Each servo in a small robot arm's joints is held by its tail. This piece does that in three places: on a turning horn, and at the end of two links.

Measured from the centre of its flat mounting face:
- Horn: 22 mm across, four M2 threads on a 16 mm circle, on the centre lines.
- Link: 25 × 38 mm end face; four M2 screws arrive at ±8 mm both ways and end 6.5 mm past the mounting face, and their nuts can't be held with a spanner.
- Servo: 32 mm across its flanges, along the 38 mm direction. M2 holes on both flange faces, 16 mm apart and 2.5 mm in from the tail's end. Between the flanges, up to 10.8 mm either side of the middle, the case is 5 mm shorter. On one flange face, pads 3 mm high start 6.5 mm from the tail's end.
- Fork cheeks swing past, 20.5 mm from the middle.
- Load: 1.5 N m about the servo's axis or the horn's.
- 3,000 a year, indoors.

Three places and 3,000 pieces a year justify one mould, so both hole patterns go into the same base. PC-ABS is tough enough for thin ears under repeated knocks.

The base is 25 × 38 mm and 3 mm thick. Round pockets take the horn screws' heads. Hexagonal ones, 3.96 mm across, keep the link's nuts from turning, so that no spanner is needed. But M2 nuts measure 3.82 to 4 mm across, and between plain flats one under 3.96 mm can drop out before its screw arrives. So every second flat of each hexagon has a crush rib 0.1 mm high, and the three nip even the smallest nut by 0.03 mm each. Their tops slope, to lead the nut in. What stands above the base lies in the space where the servo's case is shorter.

Ears on both sides stand 9 mm high and leave 32.1 mm between them for the servo. At 1.5 N m each of the four screws carries 1,500 / (2 × 16) = 47 N, or about 15 MPa on the 1.55 mm of ear under its head. The heads are sunk 1.4 mm and end 19.6 mm from the middle, inside the passing cheek.

The long sides have 1° of draft, and the ears' inner faces about half that. A slide on each side forms the ears' outer faces and screw seats.

CAD program (build123d, mm):

```python
"""Tail mount."""

import math
from build123d import *

M2_HOLE = 2.2
NUT_AF = 4
GRIP = 0.04  # by which a full 4 mm nut is tight in its pocket
NUT_POCKET = NUT_AF - GRIP
RIB_H, RIB_R, RIB_L = 0.1, 0.3, 0.8  # crush ribs, which hold nuts down to 3.82 mm
GRID = 8  # hole pitch of the whole kit
DRAFT, ROOT_R = 1, 0.6  # of the mouldings
CASE_T = 32
TAIL_Y = -36
TAIL_END = 38.5
CASE_FACE = CASE_T / 2
HORN_HOLES = [(GRID, 0), (0, GRID), (-GRID, 0), (0, -GRID)]
SQUARE_HOLES = [(x, y) for x in (-GRID, GRID) for y in (-GRID, GRID)]
BRACKET_W = 25
LINK_W = BRACKET_W
LINK_L = 38
CORE_D = 8
MOUNT_T, MOUNT_FLOOR, EAR_H, EAR_NOTCH, EAR_R = 3, 1.5, 9, 4.5, 3
HEAD_POCKET, EAR_SEAT, EAR_PLAY = 4.2, 17.6, 0.05
MOUNT_REACH = MOUNT_T + TAIL_END
UP = (Align.CENTER, Align.CENTER, Align.MIN)


def both_sides(right):
    """A closed outline from its right half."""
    return right + [(-x, y) for x, y in reversed(right)]


slope = math.tan(math.radians(DRAFT))
half, hole_z = LINK_W / 2, MOUNT_REACH + TAIL_Y
with BuildPart() as mount:
    with BuildSketch(Plane.XZ) as ears:
        Polygon(*both_sides([(half, 0), (half - EAR_H * slope, EAR_H), (GRID - EAR_R, EAR_H), (EAR_R - 0.5, EAR_NOTCH)]), align=None)
        fillet(ears.vertices().group_by(Axis.Y)[-1], EAR_R)
        fillet(ears.vertices().group_by(Axis.Y)[1], 2 * ROOT_R)
    extrude(amount=LINK_L / 2, both=True)
    with BuildSketch(Plane.YZ):  # room for the servo's tail, with a lead-in
        root = CASE_FACE + EAR_PLAY
        mouth = root + (EAR_H - MOUNT_T) * slope / 2
        Polygon(*both_sides([(root, MOUNT_T), (mouth, EAR_H - 0.5), (mouth + 0.5, EAR_H)]), align=None)
        with Locations((ROOT_R - root, MOUNT_T), (root - ROOT_R, MOUNT_T)):
            Circle(ROOT_R)  # rounds the ears' roots and clears the servo's corners
    extrude(amount=half, both=True, mode=Mode.SUBTRACT)
    with Locations(*HORN_HOLES, *SQUARE_HOLES):
        Cylinder(M2_HOLE / 2, MOUNT_T, align=UP, mode=Mode.SUBTRACT)
    Cylinder(CORE_D / 2, MOUNT_T, align=UP, mode=Mode.SUBTRACT)
    with BuildSketch(Plane.XY.offset(MOUNT_FLOOR)):  # pockets for the horn screws' heads and the link screws' nuts
        with Locations(*HORN_HOLES):
            Circle(HEAD_POCKET / 2)
        with Locations(*SQUARE_HOLES):
            RegularPolygon(NUT_POCKET / 2, 6, major_radius=False)
    extrude(amount=MOUNT_T - MOUNT_FLOOR, mode=Mode.SUBTRACT)
    floor = mount.faces().filter_by(Plane.XY).filter_by_position(Axis.Z, MOUNT_T, MOUNT_T)[0]
    chamfer([edge for mouth in floor.inner_wires() for edge in mouth.edges()], 0.3)
    with Locations(*[(x, y, MOUNT_FLOOR) for x, y in SQUARE_HOLES]), PolarLocations(NUT_POCKET / 2 + RIB_R - RIB_H, 3, start_angle=30):  # every second flat
        Cylinder(RIB_R, RIB_L, align=UP)
        with Locations((0, 0, RIB_L)):
            Cone(RIB_R, RIB_R - 2 * RIB_H, RIB_L / 2, align=UP)  # lead-in, which fades into the flat
    for side in (-1, 1):
        with Locations(*[Plane((x, side * LINK_L / 2, hole_z), z_dir=(0, side, 0)) for x in (-GRID, GRID)]):
            CounterBoreHole(M2_HOLE / 2, HEAD_POCKET / 2, LINK_L / 2 - EAR_SEAT, LINK_L / 2 - CASE_FACE)

result = mount.part
```
